Two neighbouring teeth of a motor core, 30° apart, need one continuous conductor with 15.5 turns on each in opposite senses, both ends leaving at the rear near the hub; it carries about 6 A sustained and 16 A in bursts, at up to 150 °C. With the iron's rear face as zero, the iron runs to 15 mm and a turning cap starts at 19.6 mm; each tooth is 4.5 mm wide over its insulation, with winding room from 13.25 to 24.6 mm from the axis and out to the slot's middle, 15° from the tooth's own middle, which the last pass may straddle. An equal second conductor lies beside every turn and shares that room, and 30,000 pieces are needed a year.

The room has to hold two conductors, so each is 0.7 mm enamelled copper of class 200, bent round the teeth. At 6 A that is 16 A/mm², which relies on moving air.

Each half turn steps 0.77 mm along the tooth. A full turn therefore advances two wire places and leaves one for the second conductor. The 31 half turns lie in three layers of 14, 10 and 7. The slot narrows toward the hub, so the second layer starts 15.7 mm from the axis and the third 18.0 mm; one place nearer, either would cross the slot's middle.

End turns are mostly half rounds, and the first layer's bear on the tooth's edges. The highest stands 3.8 mm above the iron and clears the cap by 0.8 mm. The last ones at the tip lie lower.

The wire changes teeth at the front, which reverses its sense. Its last pass returns to the hub in the valley between coils.

CAD program (build123d, mm):

```python
"""Coil pair."""

from math import cos, radians, sin, sqrt, tan
from build123d import *

STATOR_L = 15
TEETH = 12
TOOTH_W = 4
EPOXY = 0.25
WIRE_D = 0.7
ENAMEL = 0.02
WIRE_PITCH, LAYER_PITCH = 0.77, 0.75
FIRST_TURN = 13.4  # from the axis
HUG = EPOXY + ENAMEL + WIRE_D / 2  # from the iron to the middle of the first layer's wire
LAYERS = [range(14), range(12, 2, -1), range(6, 13)]  # each half turn's place along the tooth, in pitches: out, back, and out again
BULGE = 0.3  # off the flanks
SUNK = sqrt((TOOTH_W / 2 + BULGE) ** 2 - (TOOTH_W / 2) ** 2)
CLIMB_BEND = 2  # where an end turn rises into the next layer
TIP_TURNS, TIP_BENDS, BOW = (11, 12), (1.6, 0.75), 6
VALLEY_OUT, VALLEY_END, VALLEY_HIGH, VALLEY_BEND = 19.5, 14, 1.3, 1.5  # from and to which radius, how high over the face, and its bends
VALLEY_ASIDE = 0.45  # it ends that much nearer its own coil
LEAN_FROM, LEAN_TO, YOKE_RUN = 2, 5, 12.6  # how deep in the slot it leans, and where it crosses the yoke to the next tooth


def passes(strand):
    """Where that wire passes through the slots beside a tooth on +X, in the order wound."""
    places = [(layer, place + strand) for layer, row in enumerate(LAYERS) for place in row]
    return [Vector(FIRST_TURN + place * WIRE_PITCH, (TOOTH_W / 2 + BULGE + HUG + layer * LAYER_PITCH) * (-1) ** (k + 1))
            for k, (layer, place) in enumerate(places)]


def valley(strand, end=VALLEY_END):
    """The corners of that wire's last pass and its way back to the hub; Z counts from the face at which it comes out."""
    last, slope, high = passes(strand)[-1], -tan(radians(180 / TEETH)), VALLEY_HIGH + strand * LAYER_PITCH
    out = VALLEY_OUT + strand * WIRE_PITCH
    return [Vector(last.X, last.Y, LEAN_FROM - STATOR_L), Vector(last.X, last.X * slope, LEAN_TO - STATOR_L),
            Vector(out, out * slope, high), Vector(end, end * slope + VALLEY_ASIDE, high)]


def on_tooth(tooth, point, front):
    """A point given beside the first tooth and over a face of the stack, taken to that tooth of the pair and that face."""
    return Vector(point.X, point.Y, STATOR_L + point.Z if front else -point.Z).rotate(Axis.Z, tooth * 360 / TEETH)


def end_turn(a, b):
    """The ends of its arcs, from one pass to the next: a half round about the tooth's middle, onto which a new layer's first turn has to climb."""
    if abs(a.Y + b.Y) < LAYER_PITCH / 2:
        return [a, b]
    middle = a + (b - a) * a.Y / (a.Y - b.Y)
    radius, near = (b - middle).length, (a - middle).length
    rise = Vector(0, 0, sqrt((radius - CLIMB_BEND) ** 2 - (near - CLIMB_BEND) ** 2))
    centre = (a - middle).normalized() * (near - CLIMB_BEND) + rise
    return [a + rise, middle + centre.normalized() * radius, b]


def tip_turn(a, b, bend):
    """The same for one that follows the half round only as far as the tooth's edges, and lies low between them."""
    middle, up = (a + b) / 2, Vector(0, 0, 1)
    halves = []
    for side in (a - middle, b - middle):
        out = side.normalized()
        to_edge = (out * TOOTH_W / 2 + up * SUNK).normalized()
        centre = middle + to_edge * (side.length - bend)
        halves.append([middle + side, centre + to_edge * bend, centre + (out * sin(radians(BOW)) + up * cos(radians(BOW))) * bend])
    return halves[0] + halves[1][::-1]


def winding_path(strand):
    """A wire's middle line. It starts at the rear, changes teeth at the front, so that their senses differ, and ends at the rear."""
    turns, up = passes(strand), Vector(0, 0, 1)
    home = valley(strand, YOKE_RUN)
    change = [*[on_tooth(0, at, True) for at in home], on_tooth(1, turns[0] + up * home[-1].Z, True)]
    with BuildLine() as path:
        run = turns[:1]
        for tooth in (0, 1):
            for k, (a, b) in enumerate(zip(turns, turns[1:])):
                over = tip_turn(a, b, TIP_BENDS[strand]) if k in TIP_TURNS else end_turn(a, b)
                start, *ends = (on_tooth(tooth, at - up * SUNK, (k + tooth) % 2 == 0) for at in over)
                if len(run) > 1:
                    FilletPolyline(*run, start, radius=VALLEY_BEND)
                else:
                    Line(*run, start)
                way = (start - run[-1]).normalized()
                for before, end in zip([start, *ends], ends):
                    way = TangentArc(before, end, tangent=way) % 1
                run = ends[-1:]
            run += change if tooth == 0 else [on_tooth(1, at, False) for at in valley(strand)]
        FilletPolyline(*run, radius=VALLEY_BEND)
    return path.wire()


strand = 0

path = winding_path(strand)
with BuildPart() as coil:
    with BuildSketch(Plane(passes(strand)[0])):
        Circle(WIRE_D / 2)
    sweep(path=path, clean=False)

result = coil.part
```
